- Job: stiffen a vehicle's end leg against twist by closing the back of its slot wall into a box.
- Datum: vehicle centre at floor level; x along the leg, z up.
- Slot wall: back face at y = -424, from z = 30 (floor plate) to z = 316 (deck).
- Ribs and caster shelves butt against the new part at y = -450.
- End uprights at x = ±694 carry deck flanges 4 mm thick, which reach in to about x = ±655.
- Twist: each caster pushes up with about 3.5 kN, as far out as y = -600.
- Tools must reach the wall's back: ten M6 cap screws (heads 10 mm) at z = 302, pitch 125, centred on x = 10; two M12 lock nuts, 18 across flats, at z = 190, x = -585 and 625.
- Cables cross in two upright 51 × 25 grommets at x = -675, z = 185 and 250.
- Quantity: 40 a year.

A flat wall twists easily; a closed box doesn't. A caster's 3.5 kN, 150 beyond the ribs' line, makes about 0.5 kN m, so the gap behind the wall is closed with one folded sheet. It stands at y = -450 and turns in at the top to meet the wall at y = -424. The floor plate closes the bottom.

S355 of 2 mm is enough, because a closed section works mainly in shear, and it welds to the frame without a change of steel. Laser cutting puts in all openings before the single bend.

The M6 screws pass through 12 mm holes, which clear their 10 mm heads. The lock nuts get 30 mm holes, for a socket. At both ends the top is cut back 40 long and 10 deep, so the deck flanges can lie there.

The part in CadQuery (millimetres):

```python
"""Front skin."""

import cadquery as cq

SKIN_T = 2
PLATE_T = 4
BASE_T = 5
SKIN_BEND = 2
GROMMET_SLOT = (51, 25)
HALF = 700
DECK_Z = 320
CLEARANCE = 25
INNER, FLOOR_Z, TOP_Z = HALF - SKIN_T, CLEARANCE + BASE_T, DECK_Z - PLATE_T
SLOT_OUT = 420
SLOT_END = -655
LEG_IN = SLOT_OUT + PLATE_T
BOX_Y = 450  # a skin closes each end leg's wall to a box, which takes the casters' twist
END_IN = INNER - PLATE_T
DUCT_X, DUCT_Z = -675, (185, 250)  # middles of the two cable grommets
REACH = (-585, 615)
BLOCK_X = (-30.5, 50.5)
RACK_Z = 302
PINION_X = sum(BLOCK_X) / 2
RACK_HOLES = [PINION_X + 125 * (k - 4.5) for k in range(10)]
DOG_X = 5
DOG_Z = 190
DOG = (20, 28, 60)
SWITCH_LEAD = 5


def switch_x(end):
    return REACH[end > 0] + DOG_X + end * (DOG[0] / 2 - SWITCH_LEAD)


switches = (-1, 1)

wall_in, flange_under = -BOX_Y + SKIN_T, TOP_Z - SKIN_T
notch_in = -(SLOT_END + 1)
notch_x = (notch_in + END_IN) / 2

result = (
    cq.Workplane("YZ")
    .polyline([
        (-BOX_Y, FLOOR_Z),
        (-BOX_Y, TOP_Z),
        (-LEG_IN, TOP_Z),
        (-LEG_IN, flange_under),
        (wall_in, flange_under),
        (wall_in, FLOOR_Z),
    ])
    .close()
    .extrude(END_IN, both=True)
    .edges("|X and <Y and >Z")
    .fillet(SKIN_BEND + SKIN_T)
    .edges(cq.selectors.NearestToPointSelector((0, wall_in, flange_under)))
    .fillet(SKIN_BEND)
    .copyWorkplane(cq.Workplane("XZ"))
    .pushPoints([(s * notch_x, TOP_Z - 5) for s in (-1, 1)])
    .rect(END_IN - notch_in, 10)
    .cutBlind(BOX_Y)
    .copyWorkplane(cq.Workplane("XZ"))
    .pushPoints([(DUCT_X, z) for z in DUCT_Z])
    .slot2D(*GROMMET_SLOT, angle=90)
    .cutBlind(BOX_Y)
    .copyWorkplane(cq.Workplane("XZ"))
    .pushPoints([(x, RACK_Z) for x in RACK_HOLES])
    .circle(12 / 2)
    .cutBlind(BOX_Y)
    .copyWorkplane(cq.Workplane("XZ"))
    .pushPoints([(switch_x(end), DOG_Z) for end in switches])
    .circle(30 / 2)
    .cutBlind(BOX_Y)
)
```
